Design the cover for the service opening in a drone dock's aluminium deck. The cover drives are lifted out through it, perhaps once in the dock's life. 4,000 a year.

Origin: centre of the opening, on the deck's top face.
- Opening 452 x 92 mm, corner radius 8 mm.
- M4 nuts sit in the deck at x = ±238, y = ±30 mm.
- The landing pad has a prop, 5.5 mm across, that ends 2.9 mm above the deck at x = -54, y = 0. When the aircraft lands, it comes down on the hatch with up to 62 N.
- A drip tray hangs 3 mm above the deck beyond y = -34, from x = -58 to 138. It stays in place when the hatch comes out.

The air here can be damp.

Height decides this part: the prop leaves 2.9 mm and the tray 3 mm. A flat plate of 2.5 mm 5052 fits under both. It leaves the prop 0.4 mm of free travel, and the hatch can slide out sideways from under the tray. A folded rim or raised handle would not pass.

The plate is 500 x 108 mm, so it rests on 8 mm of deck along each long side and 24 mm at each end, where the screws are. Across the 92 mm span, 62 N bends a strip of equal width with 1.4 N m. That gives 15 MPa and about 0.12 mm of sag.

Four 4.5 mm holes match the M4 nuts, all at the ends and clear of the tray. Laser cutting makes outline and holes in one pass, with no tool to pay for. The aluminium matches the deck, and needs no coating in damp air.

CAD program (CadQuery, mm):

```python
"""Hatch."""

import cadquery as cq

SHEET = 2.5
HATCH = (500, 108)
HATCH_PITCH = (476, 60)


def block(size, radius=2):
    """A case of that size, standing on z = 0."""
    return (
        cq.Workplane("XY")
        .box(*size, centered=(True, True, False))
        .edges("|Z")
        .fillet(radius)
    )


hatch = (
    block((*HATCH, SHEET), 8)
    .faces(">Z")
    .workplane(origin=(0, 0, SHEET))
    .rarray(*HATCH_PITCH, 2, 2)
    .hole(4.5)
)

result = hatch
```
